Design a cross member that goes under the sheet deck of a welding cart. Each cart has three alike, so 3,000 a year.

Take the deck's underside, on the centreline, as datum. The deck's side skirts have their inner faces at 213 mm to each side, with a 3 mm inside radius where they meet the deck. The member is welded to deck and skirts.

The front one also carries two casters. Their plates are 60 mm along the cart and 92 mm across, centred 160 mm to each side, and each hangs on four M8 weld studs. The caster wheels turn full circle, with their tops 29 mm below the datum.

Worst loads: 730 N at mid-span from a gas cylinder, or 800 N upward at each caster.

A channel suits both jobs: its web gives the casters a flat seat, and its legs give depth. It is 2 mm S355, laser cut, folded and coated with the deck after welding.

The web is 76 mm wide. Between the 3 mm bends that leaves 66 mm flat for the 60 mm caster plate. It has no holes, since the studs are welded on. The legs are 24 mm deep, so the caster wheels pass 5 mm below them.

The section modulus is about 625 mm³. The cylinder gives 730 x 426 / 4 = 78 N·m, or about 125 MPa. The casters give less: 800 N x 53 mm, or 68 MPa.

The web stops 3.5 mm short of each skirt, to clear the deck's bend. Below the bend the legs run on to within 0.3 mm of the skirts, close enough for a fillet weld.

CAD program (OpenSCAD, mm):

```openscad
// Stiffener.

$fn = 96;

t = 2;
seam = 0.5;
base_w = 430;
base_r = 3;  // inside radius for the S355 sheet of the base and its stiffeners
stiffener_w = 76;
stiffener_h = 24;
weld_gap = 0.3;
eps = 0.01;

root = t + base_r + seam;

// A block standing on the legs' lower edge, its two long top edges rounded.
module block(width, length, height, r) {
    translate([0, 0, -stiffener_h])
        rotate([90, 0, 0])
            linear_extrude(height = length, center = true)
                hull() {
                    translate([-width / 2, 0])
                        square([width, height - r]);
                    for (side = [-1, 1])
                        translate([side * (width / 2 - r), height - r])
                            circle(r = r);
                }
}

// A web whose outer face lies on the XY plane, and two legs down from it.
module channel(width, height, length, r) {
    difference() {
        block(width, length, height, r + t);
        translate([0, 0, -eps])
            block(width - 2 * t, length + 2 * eps, height - t + eps, r);
    }
}

module legs() {
    leg_l = base_w - 2 * (t + weld_gap);
    for (side = [-1, 1])  // the legs are welded to the base's skirts
        translate([side * (stiffener_w - t) / 2 - t / 2, -leg_l / 2, -stiffener_h])
            cube([t, leg_l, stiffener_h - root]);
}

union() {
    channel(stiffener_w, stiffener_h, base_w - 2 * root, base_r);
    legs();
}
```
